Twenty times a year we need the cover that keeps dust out of a walking platform's gear train and steadies its shafts. Lengthwise from the toe axle, 38 mm gears turn at 0, 52, 162, 214 and 266 mm, 18 mm idlers at 26, 188 and 240, 32 mm idlers at 85 and 129 (0.3 higher) and an 18 mm pinion at 107 (7 higher); from the gear plate's face the teeth fill 1 to 13 mm, 4 mm idler pins reach 18.5 with 180 N each, the motor shaft's 688 bearing lies at 14 to 19, and axle ends with 14 mm clips reach 17. The plate has M3 inserts for the cover's screws at 26, 188 and 240 mm, 15.5 below and 22 above the axles, and one at 107, 13 below. The deck is 33 mm above the axles, with M4 screws 16 mm from the plate at 0, 52, 107, 162, 214 and 266; the floor is 25 below, another gearbox starts at 21.2 mm and laps in, to 9 mm from the plate, by a tongue 18 wide and 4 high at 215, and four 3 mm leads cross under the deck at 86.

The cover is 21 mm deep: 14 mm of room for the gears and a 7 mm back that holds the idler pins and the motor shaft's bearing and clears the axle ends. Each gear has its own pocket with 0.8 mm round the tips. The case keeps 3.5 mm above the floor.

PETG is enough, since 180 N on 4.9 mm of a 4 mm pin is 9 MPa. It prints on its back, with the pin holes at only 3 mm and the motor bearing's seat at 15 mm. A reamer follows the hole that it finds, so both are then put in place on a mill, by coordinates and in one set-up: the seat is bored to 15.97 mm, and the pin holes are opened with a 3.8 mm end mill and reamed to 4.03 mm. So the pins locate the cover.

The screw holes are left as printed, and over this length their positions scatter. Only the screw near the motor has a round hole; the six outer ones stand in slots with 0.4 mm of travel each way.

Small posts, 0.4 mm high, guide the idlers endwise. Six M4 inserts in the top take the deck's screws, one set lower in the recess for the other gearbox's tongue. A notch passes the leads.

The part in CadQuery (millimetres):

```python
"""Fore-aft gear cover.

x runs from heel to toe, with the toe axle at 132; y runs up from the floor, with the axles at 25;
z runs from the gear plate to the cover's back, with the plate's face at 61.
STATIONS, MOTOR_X and LAP_XS count the other way along x.
"""

import math
import cadquery as cq

WHEEL_D = 50
AXLE_H = WHEEL_D / 2
DECK_T = 12
DECK_TOP = 70
DECK_UNDER = DECK_TOP - DECK_T
STRIP_Y = 77
PLAY = 0.2  # between printed pieces
B688 = (8, 16, 5)
B684 = (4, 9, 4)
SEAT_TIGHT = 0.03
CLIP_D = 14
CLEAR = {3: 3.4, 4: 4.5, 5: 5.5}
CAP_BORE = 6.2  # for an M3 cap head
LUG_W = 33
STATIONS, MOTOR_X = (-132, -80, 30, 82, 134), -25
SIDE_X = 8
MOTOR_H = 32
WIRE_D = 3
WIRE_PITCH = 3.2
WIRE_H = 56.5
WIRE_U = 16
WIRE_MID, WIRE_WAY = WIRE_U + 1.5 * WIRE_PITCH, 14.5
MODULE = 1
GEAR_W = 12
PINION_Z, GEAR_Z, SMALL_IDLER_Z, LARGE_IDLER_Z = 16, 36, 16, 30
COVER_T = 61
GEAR_T = 62
WALL_T = 75
FORE_BACK_T, SIDE_BACK_T, COVER_SCREW_T = 82, 84, 77.5
CASE_R, GEAR_ROOM = 21.5, 0.8
AXLE_END = 3
PIN_COLLAR_D = 6.5
PIN_HOLE_D = B684[0] + 0.03
PIN_HOLE_L = 6.2
IDLER_FLOAT = 0.6  # between the pin's collar and the cover's post
POST_T = GEAR_T + GEAR_W + IDLER_FLOAT
LAP_H, LAP_U, LAP_T = 4, 70, 66  # the tongue by which the two drives slide together
FORE_COVER_SLOTS = [(u, h) for u in (106, -56, -108) for h in (9.5, 47)]
COVER_TRAVEL = 0.4  # each way along the train: the idler pins locate the long cover, and its outer screws stand in slots
STRIP_SCREW_XS = sorted((*STATIONS, MOTOR_X))


def sin(degrees):
    return math.sin(math.radians(degrees))


def cos(degrees):
    return math.cos(math.radians(degrees))


def at(t):
    return cq.Workplane("XY", origin=(0, 0, t))


def block(xs, ys, zs):
    return cq.Workplane("XY", origin=(xs[0], ys[0], zs[0])).box(
        xs[1] - xs[0], ys[1] - ys[0], zs[1] - zs[0], centered=False
    )


def about(middle, size):
    return middle - size / 2, middle + size / 2


def holes(points, t, d, depth, mouth):
    """Holes from these points, with a lead-in of that mouth."""
    hole = (
        cq.Workplane("XZ")
        .polyline([(0, 0), (mouth / 2, 0), (d / 2, (mouth - d) / 2), (d / 2, depth), (0, depth)])
        .close()
        .revolve(360, (0, 0, 0), (0, 1, 0))
        .val()
    )
    return at(t).pushPoints(points).eachpoint(lambda loc: hole.moved(loc), True)


def slots(points, t, d, travel, depth):
    """From these points: holes of diameter d, drawn out by this much each way."""
    return at(t).pushPoints(points).slot2D(2 * travel + d, d).extrude(depth)


def tip_r(teeth):
    return MODULE * (teeth + 2) / 2


def between(a, b, teeth_a, teeth, teeth_b, side):
    """The centre of an idler that meshes with the gears at a and b."""
    ra, rb, span = MODULE * (teeth_a + teeth) / 2, MODULE * (teeth_b + teeth) / 2, math.dist(a, b)
    along = (ra * ra - rb * rb + span * span) / (2 * span)
    across, du, dh = side * math.sqrt(max(ra * ra - along * along, 0)), (b[0] - a[0]) / span, (b[1] - a[1]) / span
    return a[0] + along * du - across * dh, a[1] + along * dh + across * du


ROTOR = (-MOTOR_X, MOTOR_H)
AXLE_CENTRES = [(-x, AXLE_H) for x in STATIONS]
IDLERS = [
    (between(ROTOR, AXLE_CENTRES[1], PINION_Z, LARGE_IDLER_Z, GEAR_Z, -1), LARGE_IDLER_Z),
    (between(ROTOR, AXLE_CENTRES[2], PINION_Z, LARGE_IDLER_Z, GEAR_Z, 1), LARGE_IDLER_Z),
    (between(AXLE_CENTRES[1], AXLE_CENTRES[0], GEAR_Z, SMALL_IDLER_Z, GEAR_Z, 0), SMALL_IDLER_Z),
    (between(AXLE_CENTRES[2], AXLE_CENTRES[3], GEAR_Z, SMALL_IDLER_Z, GEAR_Z, 0), SMALL_IDLER_Z),
    (between(AXLE_CENTRES[3], AXLE_CENTRES[4], GEAR_Z, SMALL_IDLER_Z, GEAR_Z, 0), SMALL_IDLER_Z),
]
IDLER_CENTRES = [centre for centre, _ in IDLERS]
SHAFTS = [(ROTOR, PINION_Z)] + [(centre, GEAR_Z) for centre in AXLE_CENTRES] + IDLERS

LAP_XS = (SIDE_X + LAP_T, SIDE_X + SIDE_BACK_T)
STRIP_INSERTS = [(-x, DECK_UNDER - LAP_H * (LAP_XS[0] < x < LAP_XS[1]), STRIP_Y) for x in STRIP_SCREW_XS]

# The outline that the gear plate and its cover share
u0, u1, low = -max(STATIONS), -min(STATIONS), AXLE_H - CASE_R
cover = (
    at(COVER_T)
    .moveTo(u1, low)
    .threePointArc(
        (u1 + CASE_R * cos(40), AXLE_H - CASE_R * sin(40)),
        (u1 + CASE_R * cos(9), AXLE_H + CASE_R * sin(9)),
    )
    .lineTo(u1 + LUG_W / 2, DECK_UNDER)
    .lineTo(u0 - LUG_W / 2, DECK_UNDER)
    .lineTo(u0 - CASE_R * cos(9), AXLE_H + CASE_R * sin(9))
    .threePointArc((u0 - CASE_R * cos(40), AXLE_H - CASE_R * sin(40)), (u0, low))
    .close()
    .extrude(FORE_BACK_T - COVER_T)
)

# The gears' room
for centre, teeth in SHAFTS:
    cover = cover.cut(at(COVER_T).center(*centre).circle(tip_r(teeth) + GEAR_ROOM).extrude(WALL_T - COVER_T))

# Seats for the idler pins and the motor shaft
seat_d = B688[1] - SEAT_TIGHT
cover = (
    cover.union(at(POST_T).pushPoints(IDLER_CENTRES).circle(PIN_COLLAR_D / 2).extrude(WALL_T - POST_T))
    .cut(holes(IDLER_CENTRES, POST_T, PIN_HOLE_D, PIN_HOLE_L, PIN_HOLE_D + 0.6))
    .cut(holes([ROTOR], WALL_T, seat_d, B688[2], B688[1] + 0.6))
    .cut(at(WALL_T).center(*ROTOR).circle(12 / 2).extrude(B688[2] + 0.5))
    .cut(at(WALL_T).pushPoints(AXLE_CENTRES).circle((CLIP_D + 2) / 2).extrude(AXLE_END + 1))
)

# Screw holes: a round one below the motor, and slots
cover = (
    cover.cut(at(COVER_T).center(-MOTOR_X, 12).circle(CLEAR[3] / 2).extrude(FORE_BACK_T - COVER_T))
    .cut(at(COVER_SCREW_T).center(-MOTOR_X, 12).circle(CAP_BORE / 2).extrude(FORE_BACK_T - COVER_SCREW_T))
    .cut(slots(FORE_COVER_SLOTS, COVER_T, CLEAR[3], COVER_TRAVEL, FORE_BACK_T - COVER_T))
    .cut(slots(FORE_COVER_SLOTS, COVER_SCREW_T, CAP_BORE, COVER_TRAVEL, FORE_BACK_T - COVER_SCREW_T))
)

# The leads' notch and the room for the lap
cover = cover.cut(
    block(about(ROTOR[0] + WIRE_MID, WIRE_WAY), (WIRE_H - WIRE_D / 2 - 0.5, DECK_UNDER), (COVER_T, FORE_BACK_T))
).cut(
    block((-LAP_XS[1] - PLAY, -LAP_XS[0] + PLAY), (DECK_UNDER - LAP_H, DECK_UNDER), (LAP_U - PLAY, FORE_BACK_T))
)

# Insert holes for the strip's screws
for u, h, t in STRIP_INSERTS:
    cover = cover.cut(cq.Workplane("XZ", origin=(u, h, t)).circle((4 + 1) / 2).extrude(max(h - 48.5, 7)))

result = cover
```
